- Live socket in the lid of a gel tank; joins a lead to a pin on the tank at up to 400 mA.
- Datum: the socket's mouth. The pin has a 3 mm core and a lantern spring made for a 4.0 mm bore, 4.3 mm across when free. Its tip comes 12 mm in.
- The lead's stranded copper conductor fits a 1.5 mm hole and is crimped.
- A soft boot is moulded round the contact from 15 mm behind the mouth, and alone holds it.
- Ahead of the boot it hangs in a plastic bore that narrows to 6.8 mm. It must be free to move 0.7 mm each way there.
- Each time the lid goes on or off, up to 15 N acts along it.
- Salty damp. 10,000 a year.

Crimping decides the metal: C260 brass bears being squeezed on to the strands. The part is turned from bar and plated with gold on nickel against the damp.

The bore is reamed to 4.0 mm for the spring and is 19 mm deep, 7 mm more than the pin needs. A 0.4 mm countersink leads the spring in. The outside is 5.2 mm, which leaves a 0.6 mm wall and 0.8 mm of movement each way in the narrowest part of the plastic bore.

The boot needs something to hold besides its bond. A groove 2 mm long and 4.2 mm across starts 22 mm from the mouth, in solid metal; over the bore it would leave a wall of only 0.1 mm. Its shoulder has 7.4 mm², so 15 N presses the boot's plastic at 2 MPa.

Behind the 26 mm body is the crimp barrel, 3.2 mm across and 6 mm long, with a 1.5 mm hole.

CAD program (OpenSCAD, mm):

```openscad
// Socket contact. 4 mm socket with a crimp barrel; origin at the mouth.

$fn = 96;

CONTACT_D = 5.2;
CONTACT_L = 26;
BORE_D = 4;
BORE_L = 19;
LEAD_IN = 0.4;
KEY_D = 4.2;
KEY_AT = 22;
KEY_L = 2;
CRIMP_D = 3.2;
CRIMP_L = 6;
CRIMP_BORE = 1.5;
eps = 0.01;

module key_groove() {
    translate([0, 0, KEY_AT])
        linear_extrude(KEY_L)
            difference() {
                circle(d = CONTACT_D + 1);
                circle(d = KEY_D);
            }
}

module socket_bore() {
    translate([0, 0, -eps]) {
        cylinder(d = BORE_D, h = BORE_L + eps);
        cylinder(r1 = BORE_D / 2 + LEAD_IN + eps, r2 = BORE_D / 2, h = LEAD_IN + eps);
    }
}

module contact() {
    difference() {
        union() {
            cylinder(d = CONTACT_D, h = CONTACT_L);
            cylinder(d = CRIMP_D, h = CONTACT_L + CRIMP_L);
        }
        key_groove();
        socket_bore();
        translate([0, 0, CONTACT_L])
            cylinder(d = CRIMP_BORE, h = CRIMP_L + eps);
    }
}

contact();
```
